A small circuit board has to stand upright at the front edge of an aluminium plate, on a robot hand that moves fast along a keyboard. Take the plate's top at its front edge as the datum, with y negative toward the rear.

The board is 54 x 32 mm, 1.6 mm thick and light, and is held by 2.2 x 6.5 mm tapping screws. Its lower edge must be 28 mm up, so that its leads drop onto the valves behind, and its screw holes lie at x = ±23, 4 and 18 mm above that edge. The plate has M3 threads at (±21, -10.5). Two other screw heads, 5.7 mm across and 1.7 mm high, stand on it at (-28.75, -12) and (-5.25, -12) and mustn't be touched. The valves begin at y = -26. Indoor use, and only five a year.

Five a year, with posts, ribs and cut-outs in one small part, suits printing in PA12 powder.

It is an angle 60 mm wide with a 3 mm front wall 50 mm high and a 3 mm floor 15 mm deep, which stays 11 mm clear of the valves. When the hand brakes, the board pulls along the wall, which is stiff that way. A push from front or rear, as when the board's screws are driven, would bend the wall, so a 2 mm rib at each side ties wall and floor together. The ribs' upper corners are cut off at 8 mm.

Four posts hold the board 3 mm off the wall, which leaves room for solder joints. Their 1.8 mm pilots go through post and wall, so small tapping screws bite nearly 5 mm deep. The board may stand above the wall, since its upper holes are at 46 mm.

The floor has two 7.5 x 8 mm cut-outs round the other screw heads, so it lies flat on the plate. One rib passes over the outer head, so the holder has to come off before that screw can be turned.

The part in CadQuery (millimetres):

```python
"""Board holder."""

import cadquery as cq

KEY_PITCH = 23.5
CLEAR = {2: 2.4, 3: 3.4, 4: 4.5, 5: 5.5, 10: 11}
LANES = [(k - 2.5) * KEY_PITCH for k in range(6)]
FINGER_X = LANES[:4] + LANES[5:]
SWING_Y = -14
TOP_Y1 = -2
MANIFOLD_AT = (17, -62)
HOLDER_W, HOLDER_H, HOLDER_D, HOLDER_WALL, HOLDER_BOLTS = 60, 50, 15, 3, [(-21, -10.5), (21, -10.5)]
PCB_PILOT = 1.8
VALVE_PCB_Z = 28
VALVE_PCB_HOLES = [(x, y) for x in (-23, 23) for y in (4, 18)]

SWING_BOLTS = [(x, SWING_Y) for x in FINGER_X]

pocket = (
    cq.Workplane("XY", origin=(0, -HOLDER_D, HOLDER_WALL))
    .box(HOLDER_W - 4, HOLDER_D - HOLDER_WALL, HOLDER_H - HOLDER_WALL, centered=(True, False, False))
)
bosses = (
    cq.Workplane("XZ", origin=(0, -HOLDER_WALL, VALVE_PCB_Z))
    .pushPoints(VALVE_PCB_HOLES)
    .circle(5.5 / 2)
    .extrude(HOLDER_WALL)
)
pilots = (
    cq.Workplane("XZ", origin=(0, 0, VALVE_PCB_Z))
    .pushPoints(VALVE_PCB_HOLES)
    .circle(PCB_PILOT / 2)
    .extrude(2 * HOLDER_WALL)
)
bolt_holes = cq.Workplane("XY").pushPoints(HOLDER_BOLTS).circle(CLEAR[3] / 2).extrude(HOLDER_WALL)
# clears the two other screw heads
head_slots = (
    cq.Workplane("XY")
    .pushPoints([(x - MANIFOLD_AT[0], y - TOP_Y1) for x, y in SWING_BOLTS[2:4]])
    .rect(7.5, 8)
    .extrude(HOLDER_WALL)
)

holder = (
    cq.Workplane("XY", origin=(0, -HOLDER_D, 0))
    .box(HOLDER_W, HOLDER_D, HOLDER_H, centered=(True, False, False))
    .faces(">Z")
    .edges("<Y")
    .chamfer(8)
    .cut(pocket)
    .union(bosses)
    .cut(pilots)
    .cut(bolt_holes)
    .cut(head_slots)
)

result = holder
```
